On a robot's flange, a short powered slide moves a laser cutting head by 20 each way, plus 2 to a buffer. You design its fixed body.

Datum: the plane of the rail seats, at mid-stroke.
- Two 12 mm miniature rails, 95 long, 56 apart, M3 at a pitch of 25.
- Ball screw midway between them, its axis 12.5 below the seats. The nut has a flange 46 across, cut to 28 wide, from 10 below mid-stroke to 24 above; its bracket is 32 wide. A buffer 16 long stands at each end.
- Screw bearings: two of 8 x 22 x 7, from 118 above. A motor mount sits on top, with four M4 on 60.
- Behind, 38 below the seats, an adapter plate with four M5 on 68 x 150 and two 5 mm pins.
- In front, the moving plate runs 13 above the seats.
- On each side, a thin cover 22 wide and 100 long over the grease hole, its middle 19 below the seats at mid-stroke, held by two M4 86 apart.

Peak thrust is 1,300 N. Spatter and dust are everywhere. Every gram hangs on the wrist. 60 a year.

Rails, screw and bearings must lie true to each other, so I cut all their seats into one block of 6061, milled in three set-ups and anodised.

The block is 92 wide, 228 long and 50.5 deep. The rails lie in a tub 85 by 156 whose rim ends 0.5 short of the moving plate. That plate is then the tub's lid, and dust has only a narrow gap. Along the sides the rim is 3.5 thick, since it carries nothing there.

Between the rails a slot 34 wide passes the nut's bracket by 1 a side. It is 110 long: the nut, 22 of travel each way, and the buffers. Its floor is only 1.5 thick, but the adapter plate backs it.

A ledge 2 high gives one rail an edge to be pushed against, so the other can follow it. The bearing bore is 12 deep, so the pair stands 2 proud and centres the motor mount. A 12 mm hole in each side lets grease in, and its cover keeps dust out.

The part in CadQuery (millimetres):

```python
"""Slide body. x runs forward from the robot's flange: the adapter plate ends at x = 14, and the rail seats lie at x = 52. z runs up along the screw from mid-stroke."""

import math
import cadquery as cq

WAYS = {"+X": (1, 0, 0), "-X": (-1, 0, 0), "+Y": (0, 1, 0), "-Y": (0, -1, 0), "+Z": (0, 0, 1), "-Z": (0, 0, -1)}


def at(x=0, y=0, z=0, way="+Z"):
    """A workplane whose z points that way; its x is the piece's X (Y, if it points along X)."""
    return cq.Workplane(cq.Plane((x, y, z), (0, 1, 0) if way[1] == "X" else (1, 0, 0), WAYS[way]))


PITCH = {3: 0.5, 4: 0.7, 5: 0.8, 6: 1, 8: 1.25, 10: 1.5, 12: 1.75, 16: 2}  # ISO 261
THIN = 1.52
LEAD_IN = 0.5
STROKE = 40
SLIDE_OVERTRAVEL = 2
MOTOR_FLANGE, MOTOR_CIRCLE, MOTOR_SCREW = 6, 60, 4
SCREW_BEARING_OD = 22

PIN_D = 5
PIN_L = 16
ADAPTER_T = 14
SLIDE_W, SLIDE_LIP, SLIDE_FRONT, SLIDE_Z, SLIDE_FLOOR, SLIDE_ROOM = 92, 52, 64.5, (-98, 130), 15.5, 34
TUB_W, TUB_Z = 85, (-61, 95)  # rails and screw lie in a tub, whose lid is the carriage
SLIDE_REACH, SLIDE_BUFFER = STROKE / 2 + SLIDE_OVERTRAVEL, (12, 20, 16)  # a buffer round the screw meets each end of the ball nut; at full speed and thrust it gives 2.7
SCREW_X, RAIL_Y, MOUNT_H = 39.5, 28, 55

# bolts: size, length, grip (from under the head to the tapped face)
SLIDE_SCREWS = (5, 20, ADAPTER_T - 3)  # from behind, so that the slide comes off as a unit
SLIDE_PINS = [(34, 55), (-34, -55)]
SLIDE_COVER, SLIDE_SIDES = (22, 100), [(SLIDE_W / 2, "+Y"), (-SLIDE_W / 2, "-Y")]
SLIDE_COVER_SCREWS, GREASE_HOLE = (4, 8, THIN), 12
RAIL_W = 12
RAIL_PITCH = 25
GUIDE_L = 45
RAIL_EDGE = 2
RAIL_L = GUIDE_L + 2 * (SLIDE_REACH + 3)
RAIL_SCREWS = (3, 10, 3.5)
SCREW_Z = (-36, 118)
NUT_L = 34
NUT_FLANGE_T = 10
SCREW_ROOM_Z = (-NUT_FLANGE_T - SLIDE_REACH - SLIDE_BUFFER[2], NUT_L - NUT_FLANGE_T + SLIDE_REACH + SLIDE_BUFFER[2])
SLIDE_MOTOR_SCREWS = (MOTOR_SCREW, 70, MOTOR_FLANGE + MOUNT_H)


def block(x0, x1, y0, y1, z0, z1):
    return cq.Workplane("XY").box(x1 - x0, y1 - y0, z1 - z0, centered=False).translate((x0, y0, z0))


def sunk(places, profile):
    """Round tools at the points of a workplane, turned from corners (diameter, z)."""
    tool = (
        cq.Workplane("XZ")
        .polyline([(d / 2, z) for d, z in profile])
        .close()
        .revolve(360, (0, 0, 0), (0, 1, 0))
        .val()
    )
    return places.eachpoint(lambda place: tool.moved(place), True)


def tapped(places, bolts):
    """Tapped holes, with the core drill's run-out and point."""
    size, length, grip = bolts
    pitch = PITCH[size]
    depth = math.ceil(length - grip + 1.6 * pitch)
    core, drilled = round(size - pitch + 0.01, 1), depth + 2 * pitch + 0.5
    return sunk(places, [(0, 0), (size, 0), (size, -depth), (core, -depth), (core, -drilled), (0, -drilled - 0.3 * core)])


def pin_holes(places, d, depth):
    """Reamed blind holes, drilled deeper."""
    drill = round(d - 0.2, 1)
    return sunk(places, [(0, 0), (d + 0.6, 0), (d, -0.3), (d, -depth), (drill, -depth), (drill, -depth - 1), (0, -depth - 1 - 0.3 * drill)])


body = block(ADAPTER_T, SLIDE_FRONT, -SLIDE_W / 2, SLIDE_W / 2, *SLIDE_Z)
tub = block(SLIDE_LIP, SLIDE_FRONT, -TUB_W / 2, TUB_W / 2, *TUB_Z).edges("|X").fillet(5)
body = body.cut(tub)

# the edge that the leading rail is pushed against
body = body.union(block(SLIDE_LIP, SLIDE_LIP + RAIL_EDGE, SLIDE_ROOM / 2, RAIL_Y - RAIL_W / 2, -RAIL_L / 2 + 5, RAIL_L / 2 - 5))

screw_room = block(SLIDE_FLOOR, SLIDE_LIP, -SLIDE_ROOM / 2, SLIDE_ROOM / 2, *SCREW_ROOM_Z).edges("|X").fillet(6.5)
body = body.cut(screw_room)

# bearing seat, its shoulder and the way through to the screw's room
top = at(SCREW_X, 0, SLIDE_Z[1])
seat = SLIDE_Z[1] - SCREW_Z[1]
room = SLIDE_Z[1] - SCREW_ROOM_Z[1]
body = body.cut(
    sunk(
        top.pushPoints([(0, 0)]),
        [
            (0, 0),
            (SCREW_BEARING_OD + 2 * LEAD_IN, 0),
            (SCREW_BEARING_OD, -LEAD_IN),
            (SCREW_BEARING_OD, -seat),
            (SCREW_BEARING_OD - 4, -seat),
            (SCREW_BEARING_OD - 4, -seat - 3),
            (SLIDE_BUFFER[0], -seat - 3),
            (SLIDE_BUFFER[0], -room),
            (0, -room),
        ],
    )
)

back = at(ADAPTER_T, 0, 0, "-X")
body = body.cut(tapped(back.rarray(68, 150, 2, 2), SLIDE_SCREWS))
body = body.cut(pin_holes(back.pushPoints(SLIDE_PINS), PIN_D, PIN_L / 2))

rail_seats = at(SLIDE_LIP, 0, 0, "+X")
body = body.cut(tapped(rail_seats.rarray(2 * RAIL_Y, RAIL_PITCH, 2, 4), RAIL_SCREWS))

body = body.cut(tapped(top.polarArray(MOTOR_CIRCLE / 2, 45, 360, 4), SLIDE_MOTOR_SCREWS))

cover_circle = SLIDE_COVER[1] - 14
for y, way in SLIDE_SIDES:
    side = at(33, y, 0, way)
    body = body.cut(side.circle(GREASE_HOLE / 2).extrude(-(SLIDE_W / 2 - 10)))
    body = body.cut(tapped(side.pushPoints([(0, cover_circle / 2), (0, -cover_circle / 2)]), SLIDE_COVER_SCREWS))

result = body
```
